Left support of a machine's bridge; it also leads three cables, 4 mm thick, from deck to bridge. 200 a year.

Datum: outer face (x inward), front face (y rearward), deck (z up).
- Deck: M8 screws from below at x 12.5, y 12/118; 5 mm dowels at x 10, y 26/105. Cable slot 14 × 40 at x 15.5, y 74.
- Beam end: x 22, y −11 to 49, z 263.5 to 388.5; M6 screws at y 8/39, z 280/372.
- Duct lid, inner face: M3, y 35/101, z 12/112/212.
- Hook, outer face: M3, y 30/94, z 134.
- Covers: M3 on top, x 12.5, y 44/117; behind, x 12.5, z 280/360.
- Front plate: M4, x 6, z 306/346.
- A 3 mm key passes crosswise at y 3, z 326.
- Sideways force at the beam: 100 N.

Seven neighbours meet here on all six faces, so one solid piece, milled from 6061, holds them true to each other. It is 25 × 130 × 388.5 mm, powder-coated with threads and fits masked.

The beam's end lies in a seat 3 mm deep, with a ledge below and a shoulder behind, so its position doesn't depend on the screws. The seat's inner corner is relieved for the beam's edges.

The cables run in an open channel in the inner face, 42 wide and 17 deep. It leaves an 8 mm wall. Even at that section 100 N moves the top only about 0.02 mm (F·L³/12EI, L 263.5 mm, I 137,000 mm⁴).

The M6 heads are sunk 7 mm in the outer face. An 8 mm wide notch in the front edge lets the key through.

CAD program (build123d, mm):

```python
"""Left column."""

from functools import cache, wraps
from build123d import *

UP = (0, 0, 1)
DOWN = (0, 0, -1)
RIGHT = (1, 0, 0)
REAR = (0, 1, 0)
FRONT = (0, -1, 0)
SIDES = (-1, 1)
CUT = Mode.SUBTRACT
PITCH = {3: 0.5, 4: 0.7, 5: 0.8, 6: 1, 8: 1.25}
CORE = {3: 2.5, 4: 3.3, 5: 4.2, 6: 5, 8: 6.8}
CLEAR = {3: 3.4, 4: 4.5, 5: 5.5, 6: 6.6, 8: 9}
SINK = {3: 6.5, 4: 8, 5: 10, 6: 11}
DOWEL_SLIP = 5.02
SHEET = 1.5
WIDTH = 700
DECK_Z = 190
HALF = WIDTH / 2
COVER_H = 32
COLUMN_T, COLUMN_Y, BRIDGE_Y, BRIDGE_Z = 25, (373, 503), 330, (452, 580)
INNER_HALF = HALF - COLUMN_T
BEAM_Y, BEAM_Z, BEAM_H = BRIDGE_Y + COVER_H, sum(BRIDGE_Z) / 2, BRIDGE_Z[1] - BRIDGE_Z[0] - 2 * SHEET
BEAM_TOP = BEAM_Z + BEAM_H / 2
BEAM_DEEP = 60
BEAM_HALF = INNER_HALF + 3  # its milled ends lie in a seat in each column
BEAM_PORTS = [(y, BEAM_Z + s * 46) for y in (381, 412) for s in SIDES]
DUCT_Y, DUCT_DEEP = (426, 468), 17
COLUMN_BOLTS = [(s * (HALF - COLUMN_T / 2), y, DECK_Z) for s in SIDES for y in (385, 491)]
COLUMN_DOWELS = [(s * (HALF - 10), y, DECK_Z) for s in SIDES for y in (399, 478)]
DUCT_SCREWS = [(y, z) for y in (408, 474) for z in (202, 302, 402)]
HOOK_Z = 324
HOOK_SCREW_Y = (403, 467)
END_PLATE_T, END_PLATE_SCREW_Z = 12, 20
TOP_SCREWS = [(s * (HALF - COLUMN_T / 2), y, BRIDGE_Z[1]) for s in SIDES for y in (417, 490)]
REAR_COVER_SCREWS = [(s * (HALF - COLUMN_T / 2), COLUMN_Y[1], z) for s in SIDES for z in (470, 550)]


def drawn_at(*origin):
    """For a piece that is dimensioned from the machine's datums: it is kept about this origin of its own, and .place puts it back."""
    def wrap(make):
        @cache
        @wraps(make)
        def about_origin():
            return make().translate(-Vector(origin), transform=True)
        about_origin.place = [Pos(*origin)]
        return about_origin
    return wrap


def shifted(points, way, distance):
    return [tuple(Vector(p) + Vector(way) * distance) for p in points]


def on_side(points, side):
    return [p for p in points if p[0] * side > 0]


def spots(points, out):
    """Locations on a face whose outward normal is out."""
    return [Plane(Vector(p), x_dir=REAR if abs(Vector(out).X) > 0.9 else RIGHT, z_dir=out).location for p in points]


def block(xs, ys, zs, mode=Mode.ADD, r=0, along=2):
    """A block between three pairs of planes; r rounds its edges along x (0), y (1) or z (2)."""
    size, middle = [abs(b - a) for a, b in (xs, ys, zs)], [(a + b) / 2 for a, b in (xs, ys, zs)]
    with BuildSketch((Plane.YZ, Plane.ZX, Plane.XY)[along]) as outline:
        u, v = size[(along + 1) % 3], size[(along + 2) % 3]
        RectangleRounded(u, v, r) if r else Rectangle(u, v)
    middle[along] -= size[along] / 2
    extrude(Pos(*middle) * outline.sketch, amount=size[along], dir=(RIGHT, REAR, UP)[along], mode=mode)


def drill(points, out, d, depth):
    with Locations(*spots(points, out)):
        Cylinder(d / 2, depth, align=(Align.CENTER, Align.CENTER, Align.MAX), mode=CUT)


def tap(points, out, m, depth, through=False):
    drill(points, out, m, depth)
    if not through:
        drill(points, out, CORE[m], depth + 2 * PITCH[m])


def ream_to_point(points, out, d, depth):
    drill(points, out, d, depth)
    with Locations(*spots(shifted(points, out, -depth), out)):
        Cone(0, d / 2 - 0.1, 0.3 * (d - 0.2), align=(Align.CENTER, Align.CENTER, Align.MAX), mode=CUT)


def counterbore(points, out, m, sink, depth):
    drill(points, out, CLEAR[m], depth)
    drill(points, out, SINK[m], sink)


def slot(points, out, length, width, depth, angle=0):
    with BuildSketch() as outline:
        SlotOverall(length, width, rotation=angle)
    for place in spots(points, out):
        extrude(place * outline.sketch, amount=depth, dir=-Vector(out), mode=CUT)


def column(side):
    inner, outer, out = side * INNER_HALF, side * HALF, (side, 0, 0)
    with BuildPart() as post:
        block((inner, outer), COLUMN_Y, (DECK_Z, BEAM_TOP))
        block((inner, inner + side * DUCT_DEEP), DUCT_Y, (DECK_Z - 20, BEAM_TOP - 12), CUT, r=9, along=0)  # cable duct
        shoulder, ledge = BEAM_Y + BEAM_DEEP, BEAM_TOP - BEAM_H  # the beam's seat, relieved at its corner
        block((inner, side * BEAM_HALF), (COLUMN_Y[0], shoulder), (ledge, BEAM_TOP), CUT)
        drill([(inner, shoulder - 2, ledge + 2)], (-side, 0, 0), 8, BEAM_HALF - INNER_HALF)
        if side < 0:  # a key reaches the X belt's jack screw through here
            slot([(outer, COLUMN_Y[0], BEAM_Z)], out, 16, 8, COLUMN_T)
        tap([(inner, y, z) for y, z in DUCT_SCREWS], (-side, 0, 0), 3, 5.5)
        counterbore([(outer, y, z) for y, z in BEAM_PORTS], out, 6, 7, COLUMN_T)
        tap([(outer, y, HOOK_Z) for y in HOOK_SCREW_Y], out, 3, 6)
        tap(on_side(COLUMN_BOLTS, side), DOWN, 8, 20)
        ream_to_point(on_side(COLUMN_DOWELS, side), DOWN, DOWEL_SLIP, 10)
        tap(shifted(on_side(TOP_SCREWS, side), DOWN, SHEET), UP, 3, 5.5)
        tap(on_side(REAR_COVER_SCREWS, side), REAR, 3, 5.5)
        tap([(side * (HALF - END_PLATE_T / 2), COLUMN_Y[0], BEAM_Z + t * END_PLATE_SCREW_Z) for t in SIDES], FRONT, 4, 10)
    return post.part


@drawn_at(-HALF, COLUMN_Y[0], DECK_Z)
def make_left_column():
    return column(-1)


result = make_left_column()
```
